- Holds up the head of a life-size robot figure; the head does not turn.
- Datum: the top of the shoulder beam, a welded 30 mm square steel tube. The post stands upright on it.
- The head's underside is 146 mm above the datum. The head is solid up to 198 mm and can take a socket from below.
- One M5 screw, level and from behind, secures the head 164 mm above the datum.
- About 140 mm up, the post passes an opening in the collar. It is 32 mm wide and reaches 15 mm behind the post's axis.
- Load: head, cap and lights, about 2 kg, moving with the body.
- 5 a year, indoors.

Two kilograms hardly load a post this short, so the joints settle its size. S235 tube welds directly to the beam and is coated with the frame. It needs only a saw cut at each end and one tapped hole.

I choose 25 mm outside. In the 32 mm opening that leaves 3.5 mm at each side and 2.5 mm behind. The wall is 5 mm, because the M5 screw threads straight into it and gets about six turns. A thin tube would need a rivet nut or a welded one.

The length is 190 mm. The post then stands 44 mm deep in the head and stops 8 mm short of the hollow above. The tapped hole is 164 mm from the foot, on the rear side. It leaves 26 mm of tube above it, so head and post overlap both over and under the screw and the head cannot rock on it.

CAD program (build123d, mm):

```python
"""Neck post."""

from functools import cache
from build123d import *

X = Vector(1, 0, 0)
Z = Vector(0, 0, 1)
CUT = Mode.SUBTRACT
SPINE = 30
BEAM_Z = 1299
NECK_D, NECK_WALL, NECK_TOP, NECK_SCREW_Z = 25, 5, 1504, 1478


def disc(d, at=(0, 0)):
    return Face(Wire.make_circle(d / 2, Plane(origin=(*at, 0))))


def pierced(face, holes=(), windows=()):
    """The face less round holes (x, y, d) and other windows."""
    cuts = [*(disc(d, (x, y)) for x, y, d in holes), *windows]
    return face.cut(*cuts).faces()[0] if cuts else face


def pad(face, plane, start, end, mode=Mode.ADD):
    extrude(plane.offset(start) * face, amount=end - start, dir=plane.z_dir, mode=mode)


def rod(d, start, way, length, mode=Mode.ADD):
    pad(disc(d), Plane(origin=start, z_dir=way), 0, length, mode)


def plate(face, t, holes=(), windows=()):
    """Flat plate lying on z = 0."""
    with BuildPart() as part:
        extrude(pierced(face, holes, windows), amount=t, dir=Z)
    return part.part


def sleeve(outside, inside, length):
    return plate(disc(outside), length, [(0, 0, inside)] if inside else [])


NECK_FOOT = BEAM_Z + SPINE / 2


@cache
def make_neck_post():
    with BuildPart() as part:
        add(sleeve(NECK_D, NECK_D - 2 * NECK_WALL, NECK_TOP - NECK_FOOT))
        rod(5, (0, 0, NECK_SCREW_Z - NECK_FOOT), X, NECK_D, CUT)
    return part.part


result = make_neck_post()
```
